- Carries two circuit boards upright in a robot's torso and ties its two side frames together.
- Origin: the tray's centre; x across, y up.
- Frames: M3 nuts at x = ±121, y = ±50, in flat flanges.
- Main board, 150 x 110, centred: six M3 fixings at (±71, ±51) and (0, ±37).
- Power board, 40 x 124, centred at x = -97: four M3 fixings at 16 to each side and 58 up and down from its centre.
- Both boards' undersides lie 8 from the face of the flanges.
- Four cables rise to a turning neck. They must be gripped at x = -24, y = 120 by a 2.5 mm cable tie, so that their twist stays above that point.
- Boards must come off from one side, with no loose nuts.
- 3,000 a year, no press tools.

All the fixings lie in one plane, so the tray is a flat sheet with no bends: 1.5 mm steel, laser-cut, 256 x 130. Screwed down at its four corners, it keeps the frames from leaning sideways as a panel in shear.

The boards stand on ten clinched standoffs, 8 long. Their heads lie flush in the tray's back, against the flanges, so 6.5 is left between sheet and boards. Their holes are 4.2 and are drilled in a jig, since clinching needs a true size. A screwdriver from the boards' side is then enough.

The cables' grip lies 55 above the tray's upper edge. A tongue, 14 wide, runs up to it as part of the same blank, which saves a bracket. A notch in each edge of the tongue, 3.5 high, keeps the tie from sliding along it. A window of 100 x 56 with round corners opens the middle behind the main board.

The model, in CadQuery:

```python
"""Board tray. Carries both boards, and braces the uprights. The neck's cables are tied to its tongue."""

import cadquery as cq

M3_CLEAR = 3.4
M3_CLINCH = 4.2
SHEET = 1.5
FLANGE_X = 128
TRAY_H = 130
TRAY_SCREW = (121, 50)
TIE_X, TIE_Y, TIE_LOOP, TIE_STRAP = -24, 120, (10, 11), (2.5, 1)  # on the tray's tongue
MOTION_HOLES = [(x, s * y) for x, y in ((-71, 51), (0, 37), (71, 51)) for s in (-1, 1)]
POWER_HOLES = [(x, y) for x in (-58, 58) for y in (-16, 16)]
POWER_X = -97
SIDES = (1, -1)  # the tongue's two edges


def rounded_plate(length, width, radius):
    return cq.Workplane("XY").rect(length, width).extrude(SHEET).edges("|Z").fillet(radius)


POWER_POSTS = [(POWER_X + y, -x) for x, y in POWER_HOLES]

tongue = rounded_plate(TIE_LOOP[0] + 4, TIE_Y, 2).translate((TIE_X, TIE_Y / 2 + 7, 0))
window = rounded_plate(100, 56, 15)

tray = (
    rounded_plate(2 * FLANGE_X, TRAY_H, 5)
    .union(tongue)
    .cut(window)
    .faces(">Z")
    .workplane(origin=(0, 0, 0))
    .pushPoints([(TIE_X + s * (TIE_LOOP[0] / 2 + 2), TIE_Y) for s in SIDES])
    .rect(4, TIE_STRAP[0] + 1)
    .cutThruAll()
    .rarray(2 * TRAY_SCREW[0], 2 * TRAY_SCREW[1], 2, 2)
    .hole(M3_CLEAR)
    .pushPoints(MOTION_HOLES + POWER_POSTS)
    .hole(M3_CLINCH)
)

result = tray
```
